An elastic band runs down the outer side of a knee brace and ends on the front of the calf cuff. Staff take that end off to open the brace and fix it again afterwards. This part holds the end.

- Cuff radius there: about 56 mm at the outer side, growing to 60 mm at the inner side.
- The cuff's outer flap ends about 21° to the outer side of the front. The band comes down over its edge, about 3.6 mm, to the inner flap.
- The band's end comes from the outer side and stops 5° short of the front. It tapers from 24 to 9 mm wide, between 82 and 106 mm below the knee's axis.
- Staff should be able to lay the end 30 mm further round on another leg.
- The pull is light, from the band's stretch only.
- Worn over trousers, sometimes in light rain. 20 a year.

Taking the end off and fixing it again, with no tool and no set position, calls for hook tape. The band's underside then has to be a cloth that hooks hold. A 25 mm tape is cut to length and sewn flat to the cuff, so no edge stands up. Its bare hooks would still catch on knitted clothing, so a piece of loop tape, 25 by 43 mm, has to be pressed over the length that the band leaves free.

It is centred 94 mm below the knee's axis and so reaches from 81.5 to 106.5 mm, under the whole tapered end. If it sat 8 mm lower, up to 7.5 mm of the band's 24 mm width would miss the hooks. It starts 18° to the outer side of the front and runs to 37° on the inner side, about 56 mm of tape.

The band's end covers only the first 13° or so. The remaining 43 mm lets staff lay it further round on another leg, more than the 30 mm asked, once they have peeled off the loop tape and cut it shorter by as much as the end moves. The price is a small grip in the normal position: the band comes down off the outer flap's edge and touches the strip only over its last 6 mm or so, about 1 cm². So the hold needs a pull test with the band stretched.

The part in build123d (millimetres):

```python
"""Calf strip."""

import math
from bisect import bisect
from collections import namedtuple
from itertools import accumulate
from build123d import *

KNEE_Z = 227
LEAN = 15  # thigh and shin off upright: the knee stands at 150 degrees
AHEAD = 20  # the cuffs' middle lies in front of the knee's axis
KNEE = Pos(0, 0, KNEE_Z)
Limb = namedtuple("Limb", "place way radius taper dip_to")
CALF = Limb(KNEE * Rot(LEAN, 0, 0) * Pos(0, -AHEAD, 0), -1, 65, 0.055, -18)
WRAP = 2
CLOTH = 1
EASE = 0.6
CALF_STRIP = (-18, 37, -94)  # from, to, z: the band's end lies between -82 and -106
STRIP_WIDTH = 25
LAP = CLOTH + EASE


def eased(table, column=1):
    """A smooth curve through a table's rows that never overshoots them, as a function of the first column."""
    xs, ys = [r[0] for r in table], [r[column] for r in table]
    rates = [(d - c) / (b - a) for a, b, c, d in zip(xs, xs[1:], ys, ys[1:])]
    slopes = [rates[0], *(2 * p * q / (p + q) if p * q > 0 else 0 for p, q in zip(rates, rates[1:])), rates[-1]]

    def curve(x):
        k = min(max(bisect(xs, x) - 1, 0), len(rates) - 1)
        step = xs[k + 1] - xs[k]
        t = min(max((x - xs[k]) / step, 0), 1)
        return ys[k] + (ys[k + 1] - ys[k]) * ramp(t, 0, 1) + step * t * (1 - t) * (slopes[k] * (1 - t) - slopes[k + 1] * t)
    return curve


def ramp(x, start, end):
    t = min(max((x - start) / (end - start), 0), 1)
    return t * t * (3 - 2 * t)


def steps(start, end, step):
    count = max(round(abs(end - start) / step), 1)
    return [start + (end - start) * k / count for k in range(count + 1)]


def cone(limb):
    """A surface round a limb is given by how far it reaches in each direction, at each height."""
    return lambda angle, z: limb.radius + limb.taper * z


def facing(surface, angle, z):
    return Vector(math.sin(math.radians(angle)), -math.cos(math.radians(angle)), surface(angle, z - 0.5) - surface(angle, z + 0.5)).normalized()


def spot(surface, angle, z, lift=0):
    """The point of a surface that faces that way at that height, lifted off it."""
    s, c = math.sin(math.radians(angle)), math.cos(math.radians(angle))
    out, aside = surface(angle, z), (surface(angle + 0.05, z) - surface(angle - 0.05, z)) / math.radians(0.1)
    return Vector(out * s + aside * c, aside * s - out * c, z) + facing(surface, angle, z) * lift


def dip(limb, angle):
    """How far a cuff's face lies under its plain cone: the inner flap makes room for the outer, the outer for its binding."""
    return -(WRAP + LAP) * (1 - ramp(angle, limb.dip_to, limb.dip_to + 52)) - CLOTH * ramp(angle, 285, 312)


def thinned(rows, step=9, turn=9):
    """As many of the rows as the edges' length and turning call for."""
    moves = [[q[k] - p[k] for k in (0, 1)] for p, q in zip(rows, rows[1:])]
    costs = [max(m.length / step + n.get_angle(m) / turn for m, n in zip(now, before)) for now, before in zip(moves, moves[:1] + moves)]
    run = [0, *accumulate(costs)]
    return [rows[k] for k in sorted({min(bisect(run, s - 1e-9), len(rows) - 1) for s in steps(0, run[-1], 1)})]


def normals(rows):
    middles = [(a + b) / 2 for a, b in rows]
    ways = [(q - p).normalized() for p, q in zip(middles, middles[1:])]
    return [(p + q).cross(b - a).normalized() for (a, b), p, q in zip(rows, ways[:1] + ways, ways + ways[-1:])]


def rails(rows, lift=0):
    """The two edges through the rows, lifted off the middle surface."""
    run = [0, *accumulate(max((c - a).length, (d - b).length) for (a, b), (c, d) in zip(rows, rows[1:]))]
    return [Edge.make_spline([row[k] + n * lift for row, n in zip(rows, normals(rows))], parameters=run) for k in (0, 1)]


def cloth(rows, thickness):
    """The solid of one thickness through the rows, in panels that end where it has turned by 40 degrees or its curve changes."""
    ways, gaps = normals(rows), [max((c - a).length, (d - b).length) for (a, b), (c, d) in zip(rows, rows[1:])]
    turned = [0, *accumulate(m.get_angle(n) for m, n in zip(ways, ways[1:]))]
    seams = sorted({0, *(bisect(turned, t) for t in steps(0, turned[-1], 40)[1:-1]), *(k for k in range(1, len(gaps)) if not 0.55 < gaps[k] / gaps[k - 1] < 1.8), len(gaps)})
    edges = rails(rows, -thickness / 2) + rails(rows, thickness / 2)[::-1]
    corners = [[row[k] + n * (side * thickness / 2) for k, side in ((0, -1), (1, -1), (1, 1), (0, 1))] for row, n in zip(rows, ways)]
    faces = [Face(Wire.make_polygon(corners[k])) for k in (0, -1)]
    for first, last in zip(seams, seams[1:]):
        panel = [edge.trim(a, b) for edge, a, b in zip(edges, corners[first], corners[last])]
        faces += [Face.make_surface_from_curves(a, b) for a, b in zip(panel, panel[1:] + panel[:1])]
    return Solid(Shell(faces)).fix()


def patch_rows(limb, top, hem, lift):
    upper, lower = eased(top), eased(hem)
    return thinned([tuple(spot(cone(limb), a, edge(a), lift(a)) for edge in (lower, upper)) for a in steps(top[0][0], top[-1][0], 0.25)])


def strip_rows(limb, start, end, z):
    top, hem = ([(a, z + side * STRIP_WIDTH / 2) for a in (start, end)] for side in (1, -1))
    return patch_rows(limb, top, hem, lambda a: dip(limb, a) + CLOTH / 2)


rows = strip_rows(CALF, *CALF_STRIP)
thickness = CLOTH

with BuildPart() as part:
    add(cloth(rows, thickness))

result = part.part
```
